Cartons on a belt are led between low-friction HDPE strips, 16 mm high, 12 mm thick and 1,670 mm long, which are too soft to stand alone. This part stiffens one strip, and 240 are needed a year. From the strip's entry end, it is held from behind by M5 screws at 45, 1,120 and 1,550 mm. Before that end, a further 150 mm of strip must open outward by 10° to catch cartons that arrive off line. A carton leans on it with about 10 N along the straight, and with up to 60 N at the mouth. The hall varies between 5 and 35 °C, assembly is at 20 °C, and cleaning is damp.

HDPE grows about ten times as much as steel. Over the 1,632 mm between its end screws, 15 °C makes a difference of (180 − 17) × 10⁻⁶ × 1,632 × 15 = 4 mm. So the strip is fast at its first screw only, and the other eight sit in slots with 5 mm of travel each way.

The backing is a laser-cut flat of 304, 20 × 6 mm, 2 mm higher than the strip above and below. It is bent once by 10° for the mouth, with a 9 mm inside radius, and two more screws hold the strip there. Three M5 threads take the supports; 6 mm gives them seven turns.

The long span of 1,075 mm is its weak side. There 10 N bends it by 10 × 1,075³ / (48 × 193,000 × 360) = 3.7 mm. At the mouth's tip, 60 N acts 195 mm from the first support and gives 11,700 / 90 = 130 MPa at the threaded hole there; 304 yields at about 200 MPa.

The model, in OpenSCAD:

```openscad
// Rail backing. The strips lie on its face, z = 0.
//
// x = 0 is the middle of the straight strip, whose entry end lies at x = -835. POSTS_X and RAILS_X are places along the conveyor, where that end is at -700.

$fn = 96;
eps = 0.01;

CLEAR_6 = 6.6;

POSTS_X = [-655, 420, 850];
RAILS_X = [-700, 970];
GUIDE = [16, 12];
BACKING_T = 6;
// the guides' mouth
FLARE_L = 150;
FLARE_ANGLE = 10;
FLARE_SCREWS = [35, 125];
BACKING_BEND = 9;
// a strip is fast at its first screw, and grows along slots at the others
STRIP_END = 20;
STRIP_PITCH = 204;
STRIP_SLOT = 10;

RAIL_L = RAILS_X[1] - RAILS_X[0];
RAIL_X = (RAILS_X[0] + RAILS_X[1]) / 2;
RAIL_HOLES = [for (x = POSTS_X) x - RAIL_X];
STRIP_HOLES = [for (x = [STRIP_END : STRIP_PITCH : RAIL_L - 1]) x - RAIL_L / 2];

function polar(radius, angle, centre = [0, 0]) =
    centre + radius * [cos(angle), sin(angle)];

function arc(radius, from, to, centre, steps = 12) =
    [for (i = [0 : steps]) polar(radius, from + (to - from) * i / steps, centre)];

module drill(d, z0, z1) {
    translate([0, 0, z0 - eps])
        cylinder(d = d, h = z1 - z0 + 2 * eps);
}

module slot(length, d, z0, z1) {
    hull()
        for (x = [-length / 2, length / 2])
            translate([x, 0, 0])
                drill(d, z0, z1);
}

// The section of sheet t thick, bent up by the flare's angle; radius is the inside radius.
module bent(t, radius) {
    bend = [-RAIL_L / 2, 0];
    centre = bend + (radius + t) * [tan(FLARE_ANGLE / 2), 1];
    flare_end = polar(FLARE_L, 180 - FLARE_ANGLE, bend);
    polygon(concat(
        [flare_end],
        arc(radius + t, 270 - FLARE_ANGLE, 270, centre),
        [[RAIL_L / 2, 0], [RAIL_L / 2, t]],
        arc(radius, 270, 270 - FLARE_ANGLE, centre),
        [polar(t, 90 - FLARE_ANGLE, flare_end)]
    ));
}

module backing() {
    difference() {
        rotate([90, 0, 0])
            linear_extrude(height = 2 * (GUIDE[0] / 2 + 2), center = true)
                bent(BACKING_T, BACKING_BEND);

        for (x = RAIL_HOLES)
            translate([x, 0, 0])
                drill(5, 0, BACKING_T);

        translate([STRIP_HOLES[0], 0, 0])
            drill(CLEAR_6, 0, BACKING_T);
        for (i = [1 : len(STRIP_HOLES) - 1])
            translate([STRIP_HOLES[i], 0, 0])
                slot(STRIP_SLOT, CLEAR_6, 0, BACKING_T);

        // from the backing's bend, on its face
        translate([-RAIL_L / 2, 0, 0])
            rotate([0, FLARE_ANGLE, 0])
                for (x = FLARE_SCREWS)
                    translate([-x, 0, 0])
                        drill(CLEAR_6, 0, BACKING_T);
    }
}

backing();
```
